- Supports the free end of a small steel pinion, so that its tooth force doesn't bend the gearmotor that drives it.
- Datum: outer face of the aluminium end wall, on the pinion's axis; depths inward.
- Wall: 4.4 mm hole to 8 mm deep, then 3.4 mm to the inner face at 9 mm.
- Pinion: ground bore of 3.01 mm, outer end at 9.5 mm, teeth to 15 mm.
- The motor's shaft fills that bore from 14 mm inward.
- A cover closes flat over the datum face.
- Load across, in the middle of the teeth: 76 N rated, 99 N when the drive's clutch slips; 140 rpm, greased.
- Motor and wall may be out of line by 0.13 mm. It goes in after the motor, from outside.
- Make four a year.

A pin pressed into the wall would carry the 0.13 mm misalignment straight into the gearhead. This one is loose in the wall: its 4 mm shank has 0.2 mm all round, so the pinion centres it, and filled epoxy then fixes it where it stands.

The running end is 2.99 mm, 0.02 under the pinion's bore. The whole pin is 13.4 mm long. It ends 0.3 mm below the wall's outer face and stops 0.3 mm short of the motor's shaft, so it reaches well under the teeth.

The shank is 7.7 mm long in a hole 8 mm deep. Flush would leave nothing to spare: with both at 8 mm, 0.1 mm of error on each, with epoxy under the shoulder, leaves the pin 0.2 mm or more proud, where it holds the cover off the wall. At 7.7 mm the same errors still leave 0.1 mm for the epoxy under the shoulder.

With 99 N about 4.3 mm off the shank's shoulder, bending is 420 N mm, or 160 MPa. Phosphor bronze takes that, and runs well against a hard steel bore in grease. Both diameters and the 0.3 mm lead at the tip are turned in one holding, then it is parted off.

CAD program (OpenSCAD, mm):

```openscad
// Pinion trunnion. It goes in when the motor is screwed down, centres itself in the pinion, and is bedded there in filled epoxy, with the wall's outer face up. Its hole leaves it
// 0.2 all round, where motor and wall stray by 0.13 at most, so it forces nothing on the gearhead. z = 0 is its tip, 13.7 in from the wall's outer face, and z runs outward.

$fn = 96;

CORE_END = 74;
LEAD_IN = 0.3;
PINION_BORE = 3.01;
TRUNNION_TIP = 60.3;
TRUNNION_PLAY = 0.02;
TRUNNION_SHANK_D = 4;
TRUNNION_SHANK_L = 7.7;
TRUNNION_SUNK = 0.3;  // below the wall's outer face, so that the cover closes flat

TRUNNION_D = PINION_BORE - TRUNNION_PLAY;
TRUNNION_L = CORE_END - TRUNNION_SUNK - TRUNNION_TIP;

module trunnion() {
    rotate_extrude()
        polygon([
            [0, 0],
            [TRUNNION_D / 2 - LEAD_IN, 0],
            [TRUNNION_D / 2, LEAD_IN],
            [TRUNNION_D / 2, TRUNNION_L - TRUNNION_SHANK_L],
            [TRUNNION_SHANK_D / 2, TRUNNION_L - TRUNNION_SHANK_L],
            [TRUNNION_SHANK_D / 2, TRUNNION_L],
            [0, TRUNNION_L]
        ]);
}

trunnion();
```
